To fit different bell housings, a turning head uses two-bar linkages, and this is the bar next to the head. One end is clamped to a flat steel faceplate by an M12 bolt with a hardened washer, 35 mm across and 5 mm thick. The other is clamped by another M12 bolt to a 38 mm wide, 15 mm thick link. The distance between the two bolts must be adjustable by at least 25 mm and cover 60 to 78 mm. Each bolt pulls with about 50 kN, and friction holds the setting. For the proof load, take 3.5 kN at the link's bolt, square to the flat faces, and 280 N m of twist from the link. The makers need 800 a year, for use in oily workshops.

Adjustment by sliding means a slot for the faceplate's bolt, and swinging comes free with round holes. I set the slot's centres at 55 and 85 mm from the link's hole, which gives 30 mm of travel and covers the 60 to 78 mm asked for.

The bar is 38 mm wide and 15 thick, the same section as the link. Slot and hole are 13.5 mm, leaving 12.25 mm of steel on each side. At full reach the bending is 3.5 kN × 85 mm = 298 N m on a modulus of 24.5 × 15²/6 = 919 mm³, or 324 MPa. Ordinary S355 would be almost at yield before the twist is added, so I use 42CrMo4 plate, bought quenched and tempered, at well over 650 MPa.

Laser cutting makes the whole outline, with round ends that swing past their neighbours without corners. Tumbling takes off the burrs that would spoil the grip, and blackening protects the faces without a soft paint layer under the bolts.

CAD program (CadQuery, mm):

```python
"""Arm. The elbow's hole at the origin, the slot for the faceplate's bolt along +x."""

import cadquery as cq

ARM_W = 38
ARM_T = 15
ARM_REACH = (55, 85)
HEAD_HOLE = 13.5

result = (
    cq.Workplane("XY")
    .center(ARM_REACH[1] / 2, 0)
    .slot2D(ARM_REACH[1] + ARM_W, ARM_W)
    .extrude(ARM_T)
    .cut(cq.Workplane("XY").circle(HEAD_HOLE / 2).extrude(ARM_T))
    .cut(
        cq.Workplane("XY")
        .center(sum(ARM_REACH) / 2, 0)
        .slot2D(ARM_REACH[1] - ARM_REACH[0] + HEAD_HOLE, HEAD_HOLE)
        .extrude(ARM_T)
    )
)
```
